- Closes one side of a long slot in the top of a rail, against sheets, hair, fingers and spills, while a metal fin travels along the slot.
- Datum: the slot's centre line and the rail's hip end. The slot is 8 mm wide and runs from 12 mm to the rail's end at 658 mm.
- Seat: a recess 3 mm deep that reaches 16.5 mm from the centre line. Past the rail, a flange 0.5 mm lower gives support from about 673 to 690 mm.
- The fin is 5 mm thick and centred. It travels 502 mm and back, a minute or so each way, for hours a day. One end ramps up from below, the other is a wedge 1 mm wide at its tip.
- An identical part faces this one across the centre line.
- Wiped with disinfectant. A worn part must come out from above, with the rail in place.
- 600 a year.

The part has to be stiff enough to lie shut and soft enough to let a fin through thousands of times, so I make it from solid TPU, 85 Shore A. The section is constant, so it is extruded and cut to 680 mm.

A foot 4 mm wide and 3 mm high lies at the outer edge of the seat and is the only part that is bonded. A worn lip therefore peels out from above. From the foot a blade 0.8 mm thick reaches 12 mm to the centre line and rises 2.2 mm on the way, so the two blades meet in a low ridge that sheds fluid into a shallow groove on each side. The ridge ends level with the rail's top.

The edge stops 0.1 mm short of the centre, which leaves 0.2 mm between the pair. For the 5 mm fin it must draw back 2.4 mm. Since the blade already slopes upward, it folds up and out of the way instead of jamming down into the slot.

CAD program (build123d, mm):

```python
"""Slot lip. The two thin blades meet in a ridge over the slot, and fold up as the fin passes. Only the foot is bonded; a worn lip peels out from above.

The origin is at the lip's mid-length, on the slot's centre line and the seat's floor, 350 mm from the rail's hip end.
LIP_X0 and LIP_X1 count from a point 110 mm before that end, so the lip runs from 10 to 690 mm along the rail."""

from build123d import *

LIP_H = 3
LIP_GAP = 0.2
LIP_X0 = 120
LIP_X1 = 800
LIP_T, LIP_FREE, LIP_FOOT = 0.8, 12, 4  # section of a lip
LIP_SECTION = [(LIP_FREE, 0), (LIP_FREE + LIP_FOOT, 0), (LIP_FREE + LIP_FOOT, LIP_H), (LIP_FREE, LIP_H), (LIP_FREE, LIP_T), (LIP_GAP / 2, LIP_H), (LIP_GAP / 2, LIP_H - LIP_T)]

with BuildPart() as lip:
    with BuildSketch(Plane.YZ):
        Polygon(*LIP_SECTION, align=None)
    extrude(amount=(LIP_X1 - LIP_X0) / 2, both=True)

result = lip.part
```
